- Hollow stub axle on one side of a robot's wrist: the hand swings on it, and a small drive shaft runs through it.
- Datum: the wrist's centre plane; distances run outward along the swing axis.
- Neck: a flat face at 46 mm with a 90 mm bore. Eight M8 screws pass through on a 110 circle, four on each side of the neck's long axis and 30° apart in each four, with heads Ø13 × 8 on this part.
- Hand: ball bearing 80 × 125 × 14 at 73 to 87, and a shaft seal for Ø90 at 64.7 to 72.7, both in a 125 bore that starts at 50 and so turns round this part's flange.
- Inner shaft: two bearings, 15 × 32 × 9, at 38 to 47 and 66 to 75, fitted from opposite ends; the shaft is Ø15 between them.
- Load: about 3.2 kN across the axis at the large bearing, twice that when moving.
- Grease inside, coolant outside.
- Yearly need: 300.

Everything here is concentric, so the journal is turned from C45 bar and drilled. Its outer seats are ground; a seal lip needs that finish, and a track of at least 45 HRC, so the track is induction-hardened before grinding.

A spigot of 89.96 mm, 8 long, centres it in the neck. The flange is 124 across, just covering the screw heads, and 10 thick. The heads then end at 64 mm, 0.7 short of the seal. Next come the seal's track at 89.96 and the bearing seat at 80.02, which grips the inner ring. The step between them locates the bearing at 73. The seal is pushed on over its rim, and a sharp one can cut the lip, so the rim has a smooth radius of 1 mm. The track stays straight to 72, beyond the lip at about 70, and the step keeps a flat 4 mm wide for the inner ring.

Inside, two 32 mm seats open toward opposite ends, with a 28 mm bore between them. The step at 66 stops the outer bearing, the one at 47 the inner.

Strength isn't in question: 6.4 kN acting 24 mm beyond the flange gives only a few MPa on so thick a section. The size comes from what must pass through and fit round it. The journal is blackened.

The part in FreeCAD (millimetres):

```python
"""Journal."""

import math
import FreeCAD as App
import Part
from FreeCAD import Vector

PRESS = 0.02
SLIP = 0.04
CLEAR = {8: 9}
BEARINGS = {"6002": (15, 32, 9)}
SEALS = {"Cheek seal": (90, 125, 8)}
WRIST_OUT_BOLTS = (55, 12)
WRIST_BOSS_R = 45
HEAD_HALF = 46
COVER_SEAT = 85
CHEEK_BEARING_AT = 73
BEVEL_SEATS = (38, 66)


def circle_of(z, radius, count):
    """Places on a bolt circle, straddling x."""
    angles = [math.radians((180 + 360 * k) / count) for k in range(count)]
    return [Vector(radius * math.cos(a), radius * math.sin(a), z) for a in angles]


def head_bolts(z):
    """Eight of twelve even places: the four nearest x, which lies along the neck, are left out."""
    return [place for k, place in enumerate(circle_of(z, *WRIST_OUT_BOLTS)) if k not in (0, 5, 6, 11)]


def tight(d):
    """The radius of a k6 seat."""
    return (d + (0.011 if d <= 18 else 0.014 if d <= 30 else PRESS)) / 2


def easy(d):
    """The radius of an H7 bore in which a bearing's ring or a pilot slides."""
    return (d + SLIP / 2) / 2


def track(name):
    """The radius on which a shaft seal runs."""
    return (SEALS[name][0] - SLIP) / 2


def stepped(z, *steps, edge=0.5):
    """An outline of (radius, up to z) steps from z, chamfered at both ends; a negative edge opens a bore's mouths."""
    points = []
    for radius, to in steps:
        points, z = [*points, (radius, z), (radius, to)], to
    (r0, z0), (r1, z1) = points[0], points[-1]
    return [(r0 - edge, z0), (r0, z0 + abs(edge)), *points[1:-1], (r1, z1 - abs(edge)), (r1 - edge, z1)]


def bored(z, *steps):
    return stepped(z, *steps, edge=-0.6)


def turn(profile):
    """Revolves (radius, z) points about z."""
    points = [Vector(r, 0, z) for r, z in profile]
    face = Part.Face(Part.makePolygon(points + points[:1]))
    return face.revolve(Vector(0, 0, 0), Vector(0, 0, 1), 360)


JOURNAL_FLANGE = HEAD_HALF + 10


def twin_seats(radius):
    return bored(BEVEL_SEATS[0], (radius, BEVEL_SEATS[0] + BEARINGS["6002"][2]), (14, BEVEL_SEATS[1]), (radius, COVER_SEAT + 2))


outside = stepped(BEVEL_SEATS[0], (WRIST_BOSS_R - SLIP / 2, HEAD_HALF), (62, JOURNAL_FLANGE), (track("Cheek seal"), CHEEK_BEARING_AT),
                  (tight(80), COVER_SEAT + 2))
inside = twin_seats(easy(32))
journal = turn(outside + inside[::-1])

JOURNAL_ROUND = 1  # the outer rim of the seal's track, smooth so that the lip slides over it uncut
rim = [e for e in journal.Edges
       if isinstance(e.Curve, Part.Circle)
       and abs(e.Curve.Radius - track("Cheek seal")) < 1e-3
       and abs(e.Curve.Center.z - CHEEK_BEARING_AT) < 1e-3]
journal = journal.makeFillet(JOURNAL_ROUND, rim)

holes = [Part.makeCylinder(CLEAR[8] / 2, JOURNAL_FLANGE - HEAD_HALF + 2, place) for place in head_bolts(HEAD_HALF - 1)]

result = journal.cut(holes)
Part.show(result)
```
